- Drives one rubber track of a slope mower.
- Track: 60 mm pitch. Its pockets are 32 mm long, 18 mm wide and 15 mm deep, and its steel cords lie 8 mm outside the inner face.
- The rear idler is fixed, and the front idler slides in a slot to tighten the track. With the front idler 10 mm short of the slot's forward end, which is left for stretch, the track's length calls for a cord radius of 95.5 mm round this sprocket.
- The track wraps about 85° of it.
- It is joined for good to a steel hub with a 50 mm spigot.
- Peak torque 160 N·m, forward and reverse.
- Works in mud, sand and wet grass.
- Needed: 1,000 a year.

A cord radius of 95.5 mm is 600 mm round, or ten teeth at 60 mm. The track's inner face then rests on a disc of 87.5 mm radius. With 36° between teeth, 85° of wrap keeps at least two in mesh.

The teeth are 14 mm high, 1 mm less than the pockets. They taper from about 22 to 9 mm, which leaves 5 mm at each end of the pocket at the root, so they enter freely as the track bends.

S355 plate of 12.7 mm fits the 18 mm pocket with 2.6 mm on each side. The peak pull is 160 / 0.0955 = 1,680 N. Even on the tip of one tooth it bends the root at only about 23 MPa; the thickness is there to spread the load on the rubber.

Three curved slots save about 0.75 kg. The outline is flat, so laser cutting gives all of it. The 50.4 mm hole slips over the spigot for welding, and zinc plating follows.

The model, in CadQuery:

```python
"""Sprocket."""

import math
import cadquery as cq

SPROCKET_T = 12.7
CORD = 8
TEETH, LINK = 10, 60
SPROCKET_R = TEETH * LINK / (2 * math.pi) - CORD
TOOTH = (22, 9, 14)  # root, tip, height
LIGHTENING = (56, 30, 62)  # radius, width, degrees
SPROCKET_HUB = (56, 24, 50)  # diameter, length up to the disc, spigot

root, tip, height = TOOTH
radius, width, sweep = LIGHTENING


def polar(r, degrees):
    a = math.radians(degrees)
    return r * math.cos(a), r * math.sin(a)


sprocket = (
    cq.Workplane("XY")
    .circle(SPROCKET_R)
    .circle((SPROCKET_HUB[2] + 0.4) / 2)
    .extrude(SPROCKET_T / 2, both=True)
)

tooth = (
    cq.Workplane("XY")
    .polyline([
        (SPROCKET_R - 2, -root / 2 - 1),
        (SPROCKET_R + height, -tip / 2),
        (SPROCKET_R + height, tip / 2),
        (SPROCKET_R - 2, root / 2 + 1),
    ])
    .close()
    .extrude(SPROCKET_T / 2, both=True)
    .edges("|Z").edges(">X").fillet(3)
)
for k in range(TEETH):
    sprocket = sprocket.union(tooth.rotate((0, 0, 0), (0, 0, 1), 360 / TEETH * k))

# arc slot with round ends
inner, outer = radius - width / 2, radius + width / 2
end_x, end_y = polar(radius, sweep)
cap_x, cap_y = polar(width / 2, sweep + 90)
slot = (
    cq.Workplane("XY")
    .moveTo(outer, 0)
    .threePointArc(polar(outer, sweep / 2), polar(outer, sweep))
    .threePointArc((end_x + cap_x, end_y + cap_y), polar(inner, sweep))
    .threePointArc(polar(inner, sweep / 2), (inner, 0))
    .threePointArc((radius, -width / 2), (outer, 0))
    .close()
    .extrude(SPROCKET_T, both=True)
)
for k in range(3):
    sprocket = sprocket.cut(slot.rotate((0, 0, 0), (0, 0, 1), 120 * k))

result = sprocket
```
